The stator core of a small servo motor is a stack of these sheets, 30 mm long. The yearly need is 1,200,000 sheets.

- Rotor: 36 mm across, eight magnet poles, up to 4500 rpm; air gap 0.5 mm.
- Twelve teeth, each with its own coil of 66 turns of 0.63 mm wire, laid by a needle through the slot's mouth.
- Each slot is lined with 0.25 mm film.
- Outside: shrunk into an aluminium seat of 71.91 ±0.01 mm, and still tight when the seat has grown 0.045 mm more than the steel.
- End insulators locate on the stack by one peg per tooth, at most 1.5 mm thick, 33.5 mm from the axis.
- Low iron loss.

Eight poles at 4500 rpm reverse the iron's field 600 times a second, so the core needs thin electrical steel. I take M400-50A, 0.5 mm thick, sixty sheets to a stack. A progressive die stamps them from strip coated with bonding varnish.

The outside is 72 +0.06/-0.03 mm. Against the largest seat that is 0.05 mm tight when cold, just more than the 0.045 mm lost to heat. The bore is 37 mm for the air gap.

Teeth are 5.6 mm wide. A tooth's flux splits both ways behind it, but not always evenly: with the teeth 120 electrical degrees apart, the ring between two of them carries up to 0.58 of a tooth's peak. At the tooth's density that would take 3.2 mm; the ring has 2.9 mm behind the middle of each slot. The peg holes leave less: 2.5 mm between hole and slot corner, for half a tooth's flux, which would take 2.8 mm. So the field in the ring is 10 to 13% stronger than in the teeth. Cold, the motor gives 149 V between lines at 4500 rpm, which takes about 1.5 T in the teeth, and so about 1.7 T in the ring. M400-50A carries that, but with more loss there than in the teeth. The mouth is 3 mm wide, which lets the needle through between the liners. The 1.6 mm peg holes also take the stacking jig's pins.

The part in build123d (millimetres):

```python
"""Stator lamination."""

import math
from build123d import *

TEETH = 12
STATOR_D = 72
STATOR_BORE = 37
SHEET_T = 0.5
TOOTH_W, TIP_X, YOKE_X, SLOT_MOUTH, SLOT_R, SLOT_APEX_R = 5.6, 20, 32, 3, 0.3, 2
TOOTH_ANGLES = [(k + 0.5) * 360 / TEETH for k in range(TEETH)]
PEG_X = 33.5
PEG_HOLE = 1.6


def tan(degrees):
    return math.tan(math.radians(degrees))


def polar(radius, degrees):
    return radius * math.cos(math.radians(degrees)), radius * math.sin(math.radians(degrees))


def turned(place, degrees):
    return tuple(Vector(place).rotate(Axis.Z, degrees))[:2]


def rounded(corners):
    """A face through corners (x, y, radius)."""
    with BuildSketch() as sketch:
        Polygon(*[c[:2] for c in corners], align=None)
        for x, y, radius in corners:
            if radius:
                fillet(sketch.vertices().sort_by_distance((x, y, 0))[0], radius)
    face = sketch.face()
    return face if face.normal_at().Z > 0 else -face


def slot_wall(inset, mouth_x, lip_r=0, corner_r=0, apex_r=0):
    """Corners (x, y, radius) round the slot whose middle lies along x, so far inside its iron."""
    half = 180 / TEETH
    tip, flank, yoke, mouth = TIP_X + inset, TOOTH_W / 2 + inset, YOKE_X - inset, SLOT_MOUTH / 2 - inset
    slant = math.cos(math.radians(half))
    on_tooth = ((tip, tip * tan(half) - mouth / slant, lip_r), (tip, flank, corner_r), (yoke, flank, corner_r))
    side = [(mouth_x, -mouth, 0), *[(*turned((x, y), -half), r) for x, y, r in on_tooth]]
    return [*side, (yoke / slant, 0, apex_r), *[(x, -y, r) for x, y, r in reversed(side)]]


def slot_outline(angle):
    """Corners (x, y, radius) of the slot whose middle lies at that angle."""
    return [(*turned((x, y), angle), r) for x, y, r in slot_wall(0, STATOR_BORE / 2 - 1.5, 0, SLOT_R, SLOT_APEX_R)]


SLOT_ANGLES = [a - 180 / TEETH for a in TOOTH_ANGLES]
PEG_PLACES = [polar(PEG_X, a) for a in TOOTH_ANGLES]

with BuildPart() as sheet:
    with BuildSketch():
        Circle(STATOR_D / 2)
        Circle(STATOR_BORE / 2, mode=Mode.SUBTRACT)
        add([rounded(slot_outline(a)) for a in SLOT_ANGLES], mode=Mode.SUBTRACT)
        with Locations(*PEG_PLACES):  # for the stacking jig's pins, and then the insulators' pegs
            Circle(PEG_HOLE / 2, mode=Mode.SUBTRACT)
    extrude(amount=SHEET_T)

result = sheet.part
```
